A cast cover stands over a robot's motors, and its lower edge hangs 5 mm above a painted iron floor. Close that gap against dust and splashes (IP54). The edge is an as-cast wall about 6 mm thick. Seen from above, its middle line runs clockwise from straight ahead, as radius in mm at degrees: 216 at 1.5, 225 at 25, 238 at 45, 254 at 65, 262 at 85, 269 at 102, 273 at 118, 270 at 129, 259 at 140, 237 at 155, 220 at 178.5. Near 100 degrees the floor ends only 2 mm outside that line. The centre lies at the foot of an upright wall, which runs straight ahead and back and carries its own foam gasket, 6 mm thick and squeezed to 4 mm by the cover's rim; it reaches down to the floor. The cover slides in from the side and comes off for service. 1,000 a year.

The wall above is as cast, so the seal has to forgive. Foam does, with little force on the cover. I take it 7 mm thick: in the 5 mm gap it is squeezed by 2 mm, or 29 %, and still touches where the casting is a little high.

It is 12 mm wide under a 6 mm wall, which leaves 3 mm on each side for casting error and for laying it by hand. Between about 85 and 117 degrees the floor is too narrow for that. Near 100 degrees the strip hangs over its edge by 4 mm, and only 5 mm of the wall press on foam with iron under it. A wall cast 3 mm too far out would still have 2 mm there, so the seal holds, but with little to spare. The strip follows the given line in five arcs. Cut to shape in one piece, it lies flat round the bends, where a straight strip would buckle, and it has no joints to leak.

A steel-rule die cuts it from self-adhesive sheet. The adhesive holds it to the floor while the cover slides in. Both ends run straight on past the given line, to 3 mm from the upright wall. If they stopped with the line, they would stand 5.5 to 5.9 mm off. At the floor, where the gasket is free and up to 6 mm thick, it would barely touch them; close under the cover's rim it is drawn in to 4 mm, and up to 1.9 mm would stay open. At 3 mm they press into the gasket all the way up: by up to 3 mm at the floor, and by 1 mm under the rim. That 1 mm is little for a strip laid by hand, so those two corners still need a splash test.

The part in FreeCAD (millimetres):

```python
"""Shoulder strip."""

import math
import FreeCAD as App
import Part
from FreeCAD import Vector


class Sizes:
    """The named sizes of one piece."""

    def __init__(self, thick, width, end, line):
        self.thick, self.width, self.end, self.line = thick, width, end, line


# Its ends stand `end` from the upright wall, and so press into the gasket there
HOOD_STRIP = Sizes(thick=7, width=12, end=3, line=((216, 1.5), (225, 25), (238, 45), (254, 65), (262, 85), (269, 102), (273, 118), (270, 129), (259, 140), (237, 155), (220, 178.5)))


def polar(radius, angle):
    return Vector(radius * math.cos(math.radians(angle)), radius * math.sin(math.radians(angle)), 0)


s = HOOD_STRIP
outside, inside = ([polar(r + side * s.width / 2, -angle) for r, angle in s.line] for side in (1, -1))

edges = []
for edge, other in ((outside, inside), (inside[::-1], outside[::-1])):
    for k in range(0, len(edge) - 1, 2):
        edges.append(Part.Arc(*edge[k:k + 3]).toShape())
    a, b = edge[-1], other[-1]
    edges += Part.makePolygon([a, Vector(a.x, -s.end, 0), Vector(b.x, -s.end, 0), b]).Edges

profile = Part.Face(Part.Wire(edges))
result = profile.extrude(Vector(0, 0, s.thick))
Part.show(result)
```
